- The fixed front of a hand-held drain cleaner. It covers a turning drum and carries the cable's guides and feed out to the nose.
- Datum: the rim where it meets the rear cage, on the cable's axis. Distances run forward.
- Cage: six 4.2 x 19 mm tapping screws on 88 mm radius, every 60 degrees.
- Drum: 80.5 mm radius behind the rim, narrowing to 46 mm at 27 mm. Its bearing, 37 x 7 mm, lies from 55.5 to 62.5 mm.
- Upper roller carriage: flat top 17 mm above the axis, from 100 to 126 mm, two M4 screws at 105 and 121 mm. It pushes up with 100 N, from its rollers at 92 or at 134 mm. Two rollers swing in from below.
- Feed cover: two halves that close round this part from 58 to 177 mm and carry the pivot of the lower rollers. The handle that swings them stops against this part, 5 mm below the axis.
- Guide bearing, 19 x 6 mm, from 179 to 185 mm.
- Nose cover: four 3.9 mm tapping screws on 20 mm radius, at 45 degrees to the vertical. Seats at 210 mm, one at 211 mm. A lock ring with a 49.6 mm bore turns behind it, from 177 to 209 mm; this part centres and stops it. The cable lock pulls or pushes with 150 N.
- Lamp lens, 6 mm, 91 mm above the axis.
- Splashes and knocks. 60,000 a year.

Both bearings and the roller carriage must line up on one cable, so I put all their seats in one moulding of PA6 with 30% glass.

The rear is a cone over the drum, 2.5 mm thick, with six inner ribs that run to the drum bearing's seat. The screw heads sit in pockets 9 mm ahead of the rim.

From the cone an arch, 44 mm wide, runs forward. It is open below so that the swinging rollers can reach the cable, and so that a slide can draw its hollow downwards. The carriage bears on its flat 2.5 mm roof, so the 100 N presses it into its seat. The rollers push 8 mm beyond the end of its flat top, which puts a little under 40 N on the far screw.

A bulkhead closes the arch at 180 mm and holds the guide bearing. Four posts, 8 mm thick at their tips, reach on to the nose cover. The lock's 150 N comes to at most 38 N on each, and the lock ring turns round them.

The model, in FreeCAD:

```python
"""Front housing. The rim lies at x = 0 and the cable's axis is X; forward is -X, up is +Z."""

import FreeCAD as App
import Part
from FreeCAD import Vector
from math import acos, copysign, cos, radians, sin, tan

WALL = 2.5
RIB = 1.3
DRAFT = 1.5
FINE = 0.5
PILOT = 3.2
CLEAR = 4.3
BOSS = 8.4
BAND_HALF = 16
LUG = [(-28, 83.3), (-42, 83.2, 2), (-52.5, 77, 2), (-54.5, 69)]  # y, z
RIM_R, RIM_ANGLES, RIM_SEAT = 88, range(0, 360, 60), -9
LAMP_Z = 91
DRUM_BEARING_X = -62.5
CABLE_PITCH = 2.1
CONE = [(-66, 25.6), (-53, 26, 6), (-49, 31), (-34.5, 61.5, 3), (-25.5, 65.5), (-23, 68.5), (-14, 88.5, 2), (5, 89.2)]
ARCH = [(22, -5), (22.1, 0), (21.8, 9, 8), (12, 19.5, 8), (-12, 19.5, 8), (-21.8, 9, 8), (-22.1, 0), (-22, -5)]  # y, z
BULKHEAD_X, BULKHEAD_R, POST_X, POST_R, POST_ANGLES = -180, 24.55, -210, 20, (45, 135, 225, 315)
GUIDES = (-212, -185)
JAWS = {45: 0, 225: -CABLE_PITCH / 2}  # angle of a post that carries a jaw of the cable lock: shift of its tip, so that both jaws find a groove of the cable
PIVOT_X = -113
SEAT_SCREWS = (-8, 8)
SEAT_TOP = 17

ORIGIN = Vector(0, 0, 0)
AXIS = Vector(1, 0, 0)


def across(x):
    return App.Placement(Vector(x, 0, 0), App.Rotation(Vector(1, 1, 1), 120))


def level(z):
    return App.Placement(Vector(0, 0, z), App.Rotation())


def polar(r, angle):
    return r * cos(radians(angle)), r * sin(radians(angle))


def outline(points, plane, wall=0, taper=0, drawn=0):
    """A closed line through (u, v[, corner radius]), drawn in by wall; its corners leave room for a taper.

    The far end of a tapered prism is drawn in further, about the same corner centres.
    """
    spots = [Vector(*p[:2]) for p in points]
    hand = copysign(1, sum(a.cross(b).z for a, b in zip(spots, spots[1:] + spots[:1])))
    corners = []
    for before, at, after, point in zip(spots[-1:] + spots, spots, spots[1:] + spots[:1], points):
        a, b = (at - before).normalize(), (after - at).normalize()
        at = at + Vector(0, 0, hand).cross(a + b) * ((wall + drawn) / (1 + a.dot(b)))
        if len(point) == 2:
            corners.append([plane.multVec(at)])
            continue
        convex = copysign(1, hand * a.cross(b).z)
        r = max(point[2] - wall * convex, 0.4, 0.3 + taper * convex) - drawn * convex
        half = acos(a.dot(b)) / 2
        arc = [at - a * (r * tan(half)), at + (b - a).normalize() * (r * (1 / cos(half) - 1)), at + b * (r * tan(half))]
        corners.append([plane.multVec(p) for p in arc])
    edges = []
    for corner, following in zip(corners, corners[1:] + corners[:1]):
        if len(corner) == 3:
            edges.append(Part.Arc(*corner).toShape())
        edges.append(Part.LineSegment(corner[-1], following[0]).toShape())
    return Part.Wire(edges)


def oblong(u, v, length, height, *corner):
    return [(u + i * length / 2, v + j * height / 2, *corner) for i, j in ((-1, -1), (1, -1), (1, 1), (-1, 1))]


def bar(a, b, width):
    a, b = Vector(*a), Vector(*b)
    out = Vector(0, 0, width / 2).cross((b - a).normalize())
    return [(p.x, p.y) for p in (a - out, b - out, b + out, a + out)]


def prism(points, plane, height, draft=DRAFT, wall=0):
    """An extrusion that narrows by draft; with wall, the room inside it."""
    inset, taper = wall / cos(radians(draft)), abs(height) * tan(radians(draft))
    far = plane * level(height)
    return Part.makeLoft([outline(points, plane, inset, taper), outline(points, far, inset, taper, taper)], True, True)


def peg(u, v, d, plane, height, draft=FINE):
    """A round prism."""
    start, way = plane.multVec(Vector(u, v, 0)), plane.Rotation.multVec(Vector(0, 0, copysign(1, height)))
    if not draft:
        return Part.makeCylinder(d / 2, abs(height), start, way)
    return Part.makeCone(d / 2, d / 2 - abs(height) * tan(radians(draft)), abs(height), start, way)


def turned(profile, wall=0):
    """A solid of revolution about X; with wall, the room inside it."""
    half = profile + [(profile[-1][0], -wall), (profile[0][0], -wall)]  # drawn in, its foot lies on the axis
    return Part.Face(outline(half, level(0), wall)).revolve(ORIGIN, AXIS, 360)


def hump_section(x, top, wall):
    return outline([(0, top), (7.5, top - 0.2, 2), (top - 75, 76), (75 - top, 76), (-7.5, top - 0.2, 2)], across(x), wall)


def cone_body(wall):
    body = turned(CONE, wall)
    sections = [hump_section(x, top, wall) for x, top in ((-15 + wall, 86), (-9 + wall, 97.2), (3, 97.6))]
    body = body.fuse(Part.makeLoft(sections, True, True))
    body = body.fuse([prism(oblong(k * 86, 0, 17, 2 * BAND_HALF - 1.6), across(0), RIM_SEAT + wall, wall=wall) for k in (-1, 1)])
    if not wall:
        lug = prism([*LUG, (-40, 72)], across(0), RIM_SEAT, 1)
        body = body.fuse([
            lug,
            lug.mirror(ORIGIN, Vector(0, 0, 1)),
            lug.mirror(ORIGIN, Vector(0, 1, 0)),
            lug.rotated(ORIGIN, AXIS, 180),
        ])
    for a in RIM_ANGLES:  # seats for the screw heads
        pocket = oblong(RIM_R + 5.5, 0, 20, 10, 4) if a % 180 else [(RIM_R - 5.5, 0, 4), (RIM_R + 9, -25), (RIM_R + 9, 25)]
        seat = prism(pocket, across(RIM_SEAT + wall), -12, -DRAFT, -wall * 0.8)
        body = body.cut(seat.rotated(ORIGIN, AXIS, a))
    return body


def channel():
    """The room inside the arch, open below."""
    x0, x1 = BULKHEAD_X + 3.3, CONE[0][0] - 0.3
    inner = [(19.9, -30), (19.3, 8, 6), (11, SEAT_TOP, 6), (-11, SEAT_TOP, 6), (-19.3, 8, 6), (-19.9, -30)]
    length = prism(oblong((x0 + x1) / 2, 0, x1 - x0, 60), level(SEAT_TOP), -50, -FINE)
    return prism(inner, across(x0 - 2), x1 - x0 + 4, 0).common(length)


def cable_holes():
    return [peg(0, 0, 13, across(BULKHEAD_X), 6), peg(0, 0, 13, across(CONE[0][0] + 3), -6)]


def rim_holes():
    return [peg(*polar(RIM_R, a), 4.7, across(0), RIM_SEAT) for a in RIM_ANGLES]


def lens_hole():
    return peg(0, LAMP_Z, 6.1, across(0), -18, -FINE)


x, collar = BULKHEAD_X, CONE[0][0]

ribs = [prism(bar(polar(20, a), polar(84, a), RIB + 0.2), across(-12), -54, -FINE) for a in range(30, 390, 60)]
clearance = turned([(-56, 19), (-46, 27), (-29, 58), (-10, 84)])
room = cone_body(WALL).cut([r.cut(clearance) for r in ribs])
room = room.cut([peg(*polar(RIM_R, a), BOSS, across(0), -12, -FINE) for a in RIM_ANGLES])

housing = cone_body(0).cut(room)
housing = housing.cut(Part.makeBox(9, 198, 198, Vector(0, -99, -99)))

bearing = Part.Face(Part.makePolygon([
    Vector(collar + 1, 16.5, 0),
    Vector(DRUM_BEARING_X, 16.6, 0),
    Vector(DRUM_BEARING_X, 18.49, 0),
    Vector(DRUM_BEARING_X + 8, 18.49, 0),
    Vector(DRUM_BEARING_X + 8, 20.8, 0),
    Vector(collar + 1, 21, 0),
    Vector(collar + 1, 16.5, 0),
])).revolve(ORIGIN, AXIS, 360)
housing = (
    housing.fuse(bearing)
    .fuse(turned([(collar - 0.8, 1), (collar, CONE[0][1]), (collar + 1, CONE[0][1] - 1)]))
    .fuse(prism(ARCH, across(x + 1), collar - x, 0))
    .fuse(turned([(x, BULKHEAD_R - 0.05), (x + 3, BULKHEAD_R), (x + 3.6, 1)]))
    .cut(channel())
)

posts = {polar(POST_R, a): POST_X + JAWS.get(a, 0) for a in POST_ANGLES}
housing = housing.fuse(peg(0, 0, 23.5, across(GUIDES[1] - 1.5), 7.5, -1))
housing = housing.fuse([peg(*spot, 8, across(tip), x + 1 - tip, -FINE) for spot, tip in posts.items()])
housing = housing.cut([peg(0, 0, 18.98, across(GUIDES[1] - 1.5), 7.5, 0), *cable_holes()])
housing = housing.cut([peg(*spot, PILOT + 0.1, across(tip), x - tip) for spot, tip in posts.items()])
housing = housing.cut([*rim_holes(), lens_hole()])
housing = housing.cut([peg(PIVOT_X + k, 0, CLEAR, level(SEAT_TOP), 4, -FINE) for k in SEAT_SCREWS])

result = housing.removeSplitter()
Part.show(result)
```
